Inside the middle phase's coils, a transformer needs an upright of iron that carries 0.135 Wb at 50 Hz between two yokes, in a core allowed 6 kW of idle loss. The yokes' mid-lines lie 1315 mm apart, and each has a 90° notch, its tip on that line, with edges that alternate by 5 mm either way from sheet to sheet; round the limb, a glass band 1.5 mm thick must fit inside a cylinder of 343 mm bore, and tie plates 80 mm wide lie against its front and rear, their liners 154 mm from the axis. The coils are lowered over it before the upper yoke is laid in, the oil reaches 95 °C, and 200 a year are needed.

A round bore has to be filled with flat sheets. I stack seven widths of strip, from 330 mm in the middle to 140 mm outside, to a depth of 308 mm. They fill 83,300 of the 90,800 mm² in a 340 mm circle, or 92%. With about 80,000 mm² of actual iron, the flux density is 0.135 / 0.080 = 1.69 T.

The material is 0.27 mm grain-oriented steel: thin sheets limit eddy currents, and the grain runs up the limb with the flux. Straight shear cuts suit 200 cores a year.

Each end is a 90° point that fits a yoke's notch, so flux leaves along two 45° joints, one to each side. Sheets of 1305 and 1325 mm from tip to tip follow the notches' shift and overlap the yokes' sheets by 10 mm along the limb, which is 7 mm square to the joint.

The outer packet stops at 154 mm from the axis, where the tie plates' liners begin. Nothing projects at the sides to catch the coils.

The model, in CadQuery:

```python
"""Middle core limb."""

import cadquery as cq

SIDES = (-1, 1)
PACKETS = ((330, 40), (310, 69), (290, 88), (260, 109), (230, 125), (190, 140), (140, 154))
WINDOW_H = 985
CORE_LAP = 10  # of one sheet over the next at each mitre, measured along the limb
YOKE_H = PACKETS[0][0]
YOKE_SPAN = WINDOW_H + YOKE_H


def packets(outline):
    """A stepped stack of sheets that lie square to y; outline gives a sheet's corners (x, z) from its half width and the shift of its joints.
    Each packet is drawn as two solid books a side, one for each shift; in the core the shift alternates from sheet to sheet."""
    faces = [0] + [half for _, half in PACKETS]
    stack = cq.Workplane("XZ")
    for (width, end), start in zip(PACKETS, faces):
        book = (end - start) / 2
        for y, shift in ((start + book / 2, CORE_LAP / 2), (end - book / 2, -CORE_LAP / 2)):
            for s in SIDES:
                stack = (
                    stack.copyWorkplane(cq.Workplane("XZ", origin=(0, s * y, 0)))
                    .polyline(outline(width / 2, shift))
                    .close()
                    .extrude(book / 2, both=True)
                )
    return stack


h = YOKE_SPAN / 2

result = packets(lambda w, s: [(0, s - h), (w, s + w - h), (w, h - w - s), (0, h - s), (-w, h - w - s), (-w, s + w - h)])
```
